- Cross frame in the tail of a cargo drone's pod. It stiffens the thin shell and ties two lengthwise beams to it, close to the tube that holds the rear rotor arms.
- Datum: x from the centre plane, z up from the ground.
- Shell outside, about: roof z 580; half width 170 at the roof's edge, 225 at z 466, 177 at z 149. Wall 1.4 mm above z 466, 1.3 below. The lower shell laps 12 mm up inside the upper one, which leaves about 429 mm between the laps. Inside, a tape 30 mm wide and 0.5 mm thick covers the seam along the keel.
- Beams: 3 mm thick, 56 mm deep, centred at x ±115, z 520. They run through.
- Arm clamps lie just behind, at x ±143. Each has two screws, with heads up to 8.5 mm, whose axes cross this frame at z 516 and 489. Screws and key come from the front.
- Cables and air pass to the tail.
- Load: up to 400 N, up or down, from one beam.
- Dry inside, 60 a year.

A flat ring does all of this, so I cut it by laser from 3 mm plywood, which is light and bonds well to both shell and beams.

- **Outline:** it follows the inside of the shell with a glue gap at its rear face. The tail tapers, so toward the front face the gap opens to about 1.5 mm at the flanks and 3 mm at the bottom; thickened glue fills it. From about z 408 to 483 the outline is cut narrower, so that it can be lowered in between the lower shell's laps. There it stands up to 9 mm clear of the shell and stays unglued; the shell's own fold and lap stiffen that strip.
- **Beam slots:** closed, 3.2 x 56.2 mm. Glue on both long sides gives 2 x 56 x 3 = 336 mm2, so 400 N is 1.2 MPa.
- **Openings:** a large window below leaves a ring 18 to 21 mm wide along the flanks, but only about 14 mm near z 457, where the outline is cut narrower. A second one, 194 x 52 mm, lies between the beams. The 26 mm of wood between the two openings, about 15 mm under the key slots, ties the flanks together.
- **Key slots:** 13 x 40.5 mm, upright at x ±143. Each reaches about 7 mm past both screw axes, so the screws go through as well as the key.

The part in FreeCAD (millimetres):

```python
"""Rear frame, drawn flat: x from the centre plane, y is the height above the ground, and z runs from the front face toward the tail."""

import FreeCAD as App
import Part
from FreeCAD import Vector
from math import hypot, radians, sin, sqrt, tan

BOND = 0.15
PLY = 3
SLOT = PLY + 0.2
TAIL_Y = -705
NOSE_SEAM_Y = 690
NOSE_Y = 750
ROOF_Z, ROOF_R = 636, 2250  # the roof is flat across, and an arc lengthwise over the pod's middle
BELLY_Z, DEADRISE = 62, 3  # bottom
TOP_WALL = 1.4
BELLY_WALL = 1.3
TAPE = (30, 0.5)
SHOULDER_R, BROW_R, BROW_Y = 14, 70, (400, 600)  # the shoulders round out toward the nose
BILGE_R, CHINE_LAP = 12, 12
BELLY_IN = TOP_WALL + BOND  # the belly's lap lies this far under the top's skin


def roof_arc(y):
    return ROOF_Z - ROOF_R + sqrt(ROOF_R**2 - y**2)


POD_ROWS = [  # y; roof height; half widths at shoulder and chine; chine height; bilge half width and height
    (TAIL_Y, 527, 41, 90, 431, 85, 401),
    (-620, 549, 101, 152, 444, 124, 296),
    (-530, 573, 155, 209, 460, 164, 180),
    (-440, roof_arc(-440), 195, 251, 477, 199, 100),
    (-330, roof_arc(-330), 226, 283, 498, 230, 66),
    (-200, roof_arc(-200), 244, 300, 511, 242, BELLY_Z),
    (0, ROOF_Z, 249, 301, 509, 235, BELLY_Z),
    (200, roof_arc(200), 234, 290, 489, 218, BELLY_Z),
    (400, roof_arc(400), 197, 270, 452, 198, 69),
    (530, 571, 162, 251, 413, 186, 98),
    (620, 539, 132, 231, 376, 178, 139),
    (NOSE_SEAM_Y, 495, 105, 200, 345, 165, 195),
    (730, 443, 84, 155, 329, 137, 252),
    (NOSE_Y, 399, 68, 112, 323, 104, 292),
]
FRAME_YS = {"rear": -500, "heel": -300, "aft bay": -170, "fore bay": 190, "front": 500}
RING = 18
LONGERON_X = 115
LONGERON_DEPTH = 56
ARM_Y = 528
LIFT_TILT = 8
ARM_Z = {"front": 314, "rear": 520}
COLLAR_X = 143
PINCH_AT = 26.5


def fair(rows):
    """The natural cubic spline through rows, as a function of their first column."""
    at, n = [r[0] for r in rows], len(rows)
    h = [b - a for a, b in zip(at, at[1:])]
    columns = []
    for v in list(zip(*rows))[1:]:
        pivot, load, bend = [1] * n, [0] * n, [0] * n
        for i in range(1, n - 1):
            carry = h[i - 1] / pivot[i - 1] if i > 1 else 0
            pivot[i] = 2 * (h[i - 1] + h[i]) - carry * h[i - 1]
            load[i] = 6 * ((v[i + 1] - v[i]) / h[i] - (v[i] - v[i - 1]) / h[i - 1]) - carry * load[i - 1]
        for i in range(n - 2, 0, -1):
            bend[i] = (load[i] - h[i] * bend[i + 1]) / pivot[i]
        columns.append((v, bend))

    def value(s):
        i = min(max(sum(a <= s for a in at) - 1, 0), n - 2)
        a, b = (at[i + 1] - s) / h[i], (s - at[i]) / h[i]
        return [a * v[i] + b * v[i + 1] + ((a**3 - a) * m[i] + (b**3 - b) * m[i + 1]) * h[i] ** 2 / 6 for v, m in columns]

    return value


def flip(p):
    return Vector(-p.x, p.y, p.z)


def rounded(points, radii):
    """A face through points, with a radius at the corners that radii numbers."""
    points, arcs, ends, edges = [Vector(x, y, 0) for x, y in points], {}, [], []
    for i, p in enumerate(points):
        ends.append((p, p))
        if i in radii:
            back, on = (points[i - 1] - p).normalize(), (points[(i + 1) % len(points)] - p).normalize()
            half = back.getAngle(on) / 2
            ends[i] = (p + back * (radii[i] / tan(half)), p + on * (radii[i] / tan(half)))
            middle = p + (back + on).normalize() * (radii[i] * (1 / sin(half) - 1))
            arcs[i] = [Part.Arc(ends[i][0], middle, ends[i][1]).toShape()]
    for i in range(len(points)):
        edges += [*arcs.get(i, []), Part.makeLine(ends[i][1], ends[(i + 1) % len(points)][0])]
    return Part.Face(Part.Wire(edges))


def symmetric(half, radius):
    """A face whose right half runs through these points, with round corners."""
    points = half + [(-x, y) for x, y in half[::-1]]
    return rounded(points, dict.fromkeys(range(len(points)), radius))


def upright_slot(x, y, length, width):
    """A face with round ends, centred at x and y."""
    r, s = width / 2, (length - width) / 2
    return Part.Face(Part.Wire([
        Part.makeLine(Vector(x + r, y - s, 0), Vector(x + r, y + s, 0)),
        Part.Arc(Vector(x + r, y + s, 0), Vector(x, y + s + r, 0), Vector(x - r, y + s, 0)).toShape(),
        Part.makeLine(Vector(x - r, y + s, 0), Vector(x - r, y - s, 0)),
        Part.Arc(Vector(x - r, y - s, 0), Vector(x, y - s - r, 0), Vector(x + r, y - s, 0)).toShape(),
    ]))


pod_row = fair(POD_ROWS)


def pod_corners(y, top=0.0, belly=0.0):
    """Roof middle, shoulder, chine, bilge and keel at y, that far under the skin above and below the chine."""

    def plain(s):
        roof, shoulder, chine, chine_z, bilge, bilge_z = pod_row(s)
        keel = bilge_z - bilge * tan(radians(DEADRISE)) * hypot(1, pod_row(s + 1)[5] - bilge_z)
        return [Vector(x, s, z) for x, z in ((0, roof), (shoulder, roof), (chine, chine_z), (bilge, bilge_z), (0, keel))]

    here, sides = plain(y), []
    ahead = [Vector(p.x, y + 1, p.z) for p in plain(y + 1)]
    for i, depth in enumerate((top, top, belly, belly)):
        inward = Vector(0, 1, 0).cross(here[i + 1] - here[i]).normalize()
        sides.append([here[k] + inward * (depth * hypot(1, inward.dot(ahead[k] - here[k]))) for k in (i, i + 1)])
    middle = [Vector(0, y, 0), Vector(0, y, 1)]
    return [a + (b - a) * ((c - a).cross(d - c).y / (b - a).cross(d - c).y) for (a, b), (c, d) in zip([middle, *sides], [*sides, middle])]


def shoulder_r(y):
    share = min(max((y - BROW_Y[0]) / (BROW_Y[1] - BROW_Y[0]), 0), 1)
    return SHOULDER_R + (BROW_R - SHOULDER_R) * share**2 * (3 - 2 * share)


def pod_section(y, top=0.0, belly=0.0):
    _, shoulder, chine, bilge, keel = pod_corners(y, top, belly)
    upper, lower = shoulder_r(y) - top, BILGE_R - belly
    points = [keel, bilge, chine, shoulder, flip(shoulder), flip(chine), flip(bilge)]
    return rounded([(p.x, p.z) for p in points], {1: lower, 3: upper, 4: upper, 6: lower})


def flank_x(y, z, depth=0.0):
    """Half width of the pod at y and z, that far under its skin."""
    _, shoulder, chine, bilge, _ = pod_corners(y, depth, depth)
    far = shoulder if z > chine.z else bilge
    return chine.x + (far.x - chine.x) * (z - chine.z) / (far.z - chine.z)


def bottom_z(x, y, depth=0.0):
    *_, bilge, keel = pod_corners(y, depth, depth)
    return keel.z + (bilge.z - keel.z) * abs(x) / bilge.x


def belly_line(y, depth):
    """Top of the belly's lap, that far under its skin."""
    _, shoulder, chine, _, _ = pod_corners(y, BELLY_IN + depth, depth)
    return chine + (shoulder - chine) * ((pod_row(y)[3] + CHINE_LAP - chine.z) / (shoulder.z - chine.z))


def arm_y(arm):
    return ARM_Y if arm == "front" else -ARM_Y


def sleeve_place(arm):
    """In the middle of the sleeve for two arms, leaning as the rotors do; -y points toward the pod's middle."""
    return App.Placement(Vector(0, arm_y(arm), ARM_Z[arm]), App.Rotation(Vector(1, 0, 0), 180 * (arm == "rear") - LIFT_TILT))


def frame_window(y, low, high):
    """The opening of a frame between two heights, a ring's width from the flanks."""
    chine = pod_corners(y, RING, RING)[2]
    heights = [low, chine.z, high] if low + 15 < chine.z < high - 15 else [low, high]
    return symmetric([(flank_x(y, z, RING), z) for z in heights], 10)


def frame_blank(y):
    """The outline that fits inside the shells at both faces of a frame. It passes down between the belly's laps, and clears the keel's tape."""
    faces = (y - PLY / 2, y + PLY / 2)
    aft, fore = [pod_section(face, BELLY_IN, BELLY_WALL + BOND).extrude(Vector(0, 0, PLY)) for face in faces]
    half_width = min(belly_line(face, BELLY_WALL).x for face in faces) - 1
    between_laps = Part.makeBox(2 * half_width, 2 * ROOF_Z + 20, PLY, Vector(-half_width, -ROOF_Z - 10, 0))
    tape_z = max(bottom_z(TAPE[0] / 2, face, BELLY_WALL + 2 * BOND + TAPE[1]) for face in faces)
    tape = Part.makeBox(200, 20, PLY, Vector(-100, tape_z - 20, 0))
    return aft.common(fore).common(between_laps).cut(tape)


arm = "rear"

y, z, half = FRAME_YS[arm], ARM_Z[arm], LONGERON_DEPTH / 2
bilge = pod_corners(y, RING, RING)[3]
slot_z = sleeve_place(arm).multVec(Vector(0, abs(y) - ARM_Y, PINCH_AT / 2)).z

openings = [
    frame_window(y, bilge.z, z - half - 24).extrude(Vector(0, 0, PLY)),
    symmetric([(LONGERON_X - 18, z - half + 2), (LONGERON_X - 18, z + half - 2)], 10).extrude(Vector(0, 0, PLY)),
]
for side in (1, -1):
    corner = Vector(side * LONGERON_X - SLOT / 2, z - half - 0.1, 0)
    openings.append(Part.makeBox(SLOT, LONGERON_DEPTH + 0.2, PLY, corner))
    openings.append(upright_slot(side * COLLAR_X, slot_z, PINCH_AT + 14, 13).extrude(Vector(0, 0, PLY)))

frame = frame_blank(y)
for opening in openings:
    frame = frame.cut(opening)

result = frame.removeSplitter()
Part.show(result)
```
